Trays on an open delivery robot rest at front and rear on a pair of these. Each runner is welded to one steel hoop of 20 mm tube, whose two upright legs are 444 mm apart between centres. The two hoops face each other with 515 mm clear between them.

The trays are 503 mm square with a flat bottom. Staff take them out to the left or right, at right angles to the robot's travel, with a small lift by hand. In a turn or a hard stop a tray must stay where it is. A full tray weighs 170 N, half of it on each runner. Hands brush along the part, and it is wiped with disinfectant. The tier below needs its height, so keep it shallow. Three tiers a robot, 720 runners a year.

An angle of 2 mm S235, laser-cut and folded, gives the tray a ledge and the hoop something to weld to. The ledge is 28 mm wide. The web stands up 22 mm beside the tray, so nothing but the sheet itself takes height from the tier below.

Between the webs of a pair 511 mm remain, 4 mm of play at each side of the tray. At both ends of the ledge a tab stands up, 507 mm apart inside. It keeps the tray from sliding off sideways, and a lift of 12 mm clears it.

With 85 N in the middle between the legs, the bending is 85 × 444 / 4 = 9,400 N mm. On 254 mm³ that is 37 MPa. The tabs begin 8 mm from the back of the web, so the folds don't meet. Their corners are rounded 4 mm, and the edges are broken before the rack is powder-coated.

The part in FreeCAD (millimetres):

```python
"""Runner. A ledge with a web for the hoop and a tab at each end, over which a tray is lifted."""

import FreeCAD as App
import Part
from FreeCAD import Vector

SHEET = 2
BEND_R = 2
HOOP_YS = (-125, 410)
HOOP_D = 20
RACK_SPAN = HOOP_YS[1] - HOOP_YS[0]
TRAY_W = RACK_SPAN - HOOP_D - 2 * SHEET - 8
RUNNER_L, RUNNER_W, RUNNER_H, RUNNER_TAB, RUNNER_TAB_Y = TRAY_W + 8, 28, 22, 14, 8


def folded(outside, inside, way, radius):
    """Folded sheet between two broken lines, extruded along way, with this inner radius at each corner."""
    outline = outside + inside[::-1]
    sheet = Part.Face(Part.makePolygon(outline + outline[:1])).extrude(way)
    for points, r in ((outside, radius + SHEET), (inside, radius)):
        middles = [p + way * 0.5 for p in points[1:-1]]
        bends = [e for e in sheet.Edges if any(e.CenterOfMass.distanceToPoint(m) < 0.01 for m in middles)]
        sheet = sheet.makeFillet(r, bends)
    return sheet


half, edge = RUNNER_L / 2, SHEET + BEND_R + 2

x = edge - half
ledge = folded(
    [Vector(x, 0, RUNNER_H), Vector(x, 0, 0), Vector(x, RUNNER_W, 0)],
    [Vector(x, SHEET, RUNNER_H), Vector(x, SHEET, SHEET), Vector(x, RUNNER_W, SHEET)],
    Vector(2 * (half - edge), 0, 0),
    BEND_R,
)

y, inner = RUNNER_TAB_Y, half - SHEET
tabs = folded(
    [Vector(-half, y, RUNNER_TAB), Vector(-half, y, 0), Vector(half, y, 0), Vector(half, y, RUNNER_TAB)],
    [Vector(-inner, y, RUNNER_TAB), Vector(-inner, y, SHEET), Vector(inner, y, SHEET), Vector(inner, y, RUNNER_TAB)],
    Vector(0, RUNNER_W - RUNNER_TAB_Y, 0),
    BEND_R,
)

runner = ledge.fuse(tabs).removeSplitter()
runner = runner.makeFillet(4, [e for e in runner.Edges if e.Length < SHEET + 0.1 and e.CenterOfMass.z > RUNNER_TAB - 0.1])

result = runner
Part.show(result)
```
